Job: hold one push button in a sealed control pod on a wet bench.

- Lies in a seat 68 x 80 mm, 3 mm deep, corners R8, flush with the surface round it. A gasket and a bezel press on its edge; the bezel's window is 58 x 70 mm, centred.
- Under it the pod is hollow, 58 x 64 mm, centred.
- Button: M16 thread, head 24 x 18 mm, nut 19 across flats. Its axis is on the centre line, 17 mm below the plate's middle.
- Pressed with a gloved finger, up to 20 N.
- Visible; coloured to match the bench's blue fascia.
- Acid splashes; wiped daily.
- 20 a year.

The seat's depth sets the thickness: 3 mm of blue PP sheet, coloured right through, so wiping and scratches do not show. It is routed to 67.4 x 79.4 mm with R8 corners, 0.3 mm free all round, and drops in by hand.

It reaches 4.7 mm under the bezel's frame on every side, which gives the gasket an unbroken band to press on. That also holds the plate, so it needs no screws.

The button's hole is 16.2 mm. At 17 mm below the middle the nut's corners, 11 mm from the axis, still clear the hollow's lower edge by 4 mm.

Resting on the rim of the hollow, the plate gives about 0.2 mm under 20 N, so the button feels firm.

CAD program (CadQuery, mm):

```python
"""Right switch plate."""

import cadquery as cq

SWITCH_PLATE_T = 3
BEZEL_V = 3
PLATE_LAP = 5
PLATE_CORNER = 8
BUTTON_HOLE = 16

window_w, window_h = 58, 70
button = (0, -14)

lap = PLATE_LAP - 0.3

result = (
    cq.Workplane("XY")
    .rect(window_w + 2 * lap, window_h + 2 * lap)
    .extrude(SWITCH_PLATE_T)
    .edges("|Z")
    .fillet(PLATE_CORNER)
    .cut(
        cq.Workplane("XY")
        .center(button[0], button[1] - BEZEL_V)
        .circle((BUTTON_HOLE + 0.2) / 2)
        .extrude(SWITCH_PLATE_T)
    )
)
```
